- Job: upper side member of a sweeping robot's welded frame. It carries the roof, and one of two crane eyes.
- Datum: the rail's front end, measured rearward.
- It stands on two 40 mm square posts, at 0–40 and 446–486. A 40 mm square cross member meets its inner side at 20.
- A 4 mm roof plate lies on top, held by M6 screws in round bosses of 11.8 mm, centred at 66, 306 and 466. These are 12 long.
- The crane eye's boss, 24.8 mm in diameter, passes right through at 174.
- Worst load, at the eye: 1,864 N up and 1,864 N inward, the latter 34.5 mm above the rail's top.
- Building sites: dust and splashes.
- 300 a year.

The rail bridges two posts and takes a crane's pull between them, sideways as well as upward. A closed section suits both directions and the twist. I use 40 × 40 × 3 tube in S235, sawn to 486 mm so that it covers both posts and matches their width.

The eye stands 154 mm from the front post's middle, on a span of 446. With pinned ends the moment is 1,864 × 154 × 292 / 446 = 188 N m in each plane. At the 25 mm holes, not counting the boss, that makes about 120 MPa, half of S235's yield.

The eye's hole goes through both walls, so the boss is held at two levels and can resist the inward pull. The tube's flat is 32 mm wide, which leaves 3.5 mm each side of the hole for a weld. The three 12 mm holes for the roof's bosses go through the upper wall only.

CAD program (FreeCAD, mm):

```python
"""Top rail. Its y runs rearward, and its front end is at y = -346."""

import FreeCAD as App
import Part
from FreeCAD import Vector

LIFT_EYE_Y = -172
ROOF_SCREW_YS = (-280, -40, 120)
TUBE = 40
TUBE_WALL = 3
TUBE_R = 4
MID_POST_Y = -326
REAR_POST_Y = 120
EYE_BOSS_D = 25
SCREW_BOSS_D = 12


def rounded_bar(w, r, y, length):
    """Square bar along y, centred on the y axis, with its long edges rounded."""
    bar = Part.makeBox(w, length, w, Vector(-w / 2, y, -w / 2))
    long_edges = [e for e in bar.Edges if abs(e.Length - length) < 1e-6]
    return bar.makeFillet(r, long_edges)


def square_tube(y, length):
    outer = rounded_bar(TUBE, TUBE_R, y, length)
    inner = rounded_bar(TUBE - 2 * TUBE_WALL, TUBE_R - TUBE_WALL, y, length)
    return outer.cut(inner)


def make_top_rail():
    tube = square_tube(MID_POST_Y - TUBE / 2, REAR_POST_Y - MID_POST_Y + TUBE)
    # The roof screws go through the top wall only, the lifting eye through both
    holes = [Part.makeCylinder(SCREW_BOSS_D / 2, TUBE, Vector(0, y, 0)) for y in ROOF_SCREW_YS]
    holes.append(Part.makeCylinder(EYE_BOSS_D / 2, 2 * TUBE, Vector(0, LIFT_EYE_Y, -TUBE)))
    return tube.cut(holes)


result = make_top_rail()
Part.show(result)
```
